Zero is the outer face of the base-side bearing; positive runs toward the fan's hub.

The part carries a small fan rotor in two ball bearings with 3 mm bores, at 0 to 3 and 12.5 to 15.5 mm. The rotor is slid in from the hub side, so the bearings must pass over the part by hand, without shake. A bought DIN 6799 clip of size 1.9, 0.5 mm thick, then goes on just outside the zero face and holds the rotor in. A spring pulls on it with 2.2 N, and the air can add 0.85 N.

The plastic hub is moulded on from 18.3 mm upward, and its closed face is at 23.4 mm in one rotor and 27.4 mm in the other. It must not creep off along the axis. The motor's torque goes straight into the hub, so only bearing drag passes here. On the base side there is 2 mm of room before the next motor. Speed is 22,000 rpm, for 50,000 hours, in air up to 70 °C. We use 1,000,000 a year.

Wear and roundness matter here more than strength, since the axial pull is only about 3 N. Hardened stainless 420 resists wear and rust, and centreless grinding gives a true surface at this volume.

The diameter is ground to between 2.991 and 2.994 mm, and drawn at the middle, 2.9925 mm. A shaft of 2.995 mm would have 0.005 mm to spare in a bore of exactly 3 mm. But a normal-class bearing's bore may be as small as 2.992 mm, and that shaft would be 0.003 mm too thick to pass through it by hand. The bearings' designer is therefore asked to order them in class P5, with bores of 2.995 to 3.000 mm, which leaves 0.001 to 0.009 mm of play. The length is 24 mm, from -1.6 to 22.4 mm. That stops 0.4 mm short of the limit on the base side and leaves 4.1 mm inside the hub.

The clip's groove is 1.9 mm in diameter and 0.55 mm wide, and ends 0.05 mm inside the bearing's face. The 0.5 mm clip can therefore lie flat against the inner ring. Near the other end a second groove, 0.8 mm wide and 2.4 mm in diameter, fills with the hub's plastic and stops it creeping along the axis. Both ends have 0.25 mm chamfers, so the shaft enters the bearings without scraping them.

CAD program (CadQuery, mm):

```python
"""Shaft. z = 0 is its base-side end, 1.6 mm outside the base-side bearing's outer face; +z runs toward the hub."""

import cadquery as cq

FLOOR_Z = 2
SHAFT_D = 3
SHAFT_Z, SHAFT_L, SHAFT_CHAMFER, SHAFT_SLIP = 0.4, 24, 0.25, 0.0075  # ground to 2.991 to 2.994, for class P5 bores of 2.995 to 3
CLIP_BORE = 1.9
CLIP_T = 0.5
CLIP_GROOVE = (FLOOR_Z - SHAFT_Z - CLIP_T, FLOOR_Z - SHAFT_Z + 0.05)
HUB_GROOVE = (22.2, 23)
HUB_GROOVE_D = 2.4


def ring(outside, bore, length, z=0):
    return (
        cq.Workplane("XY", origin=(0, 0, z))
        .circle(outside / 2)
        .circle(bore / 2)
        .extrude(length)
    )


def make_shaft():
    shaft = (
        cq.Workplane("XY")
        .circle((SHAFT_D - SHAFT_SLIP) / 2)
        .extrude(SHAFT_L)
        .edges("%CIRCLE")
        .chamfer(SHAFT_CHAMFER)
    )
    for (a, b), d in ((CLIP_GROOVE, CLIP_BORE), (HUB_GROOVE, HUB_GROOVE_D)):
        shaft = shaft.cut(ring(2 * SHAFT_D, d, b - a, a))
    return shaft


result = make_shaft()
```
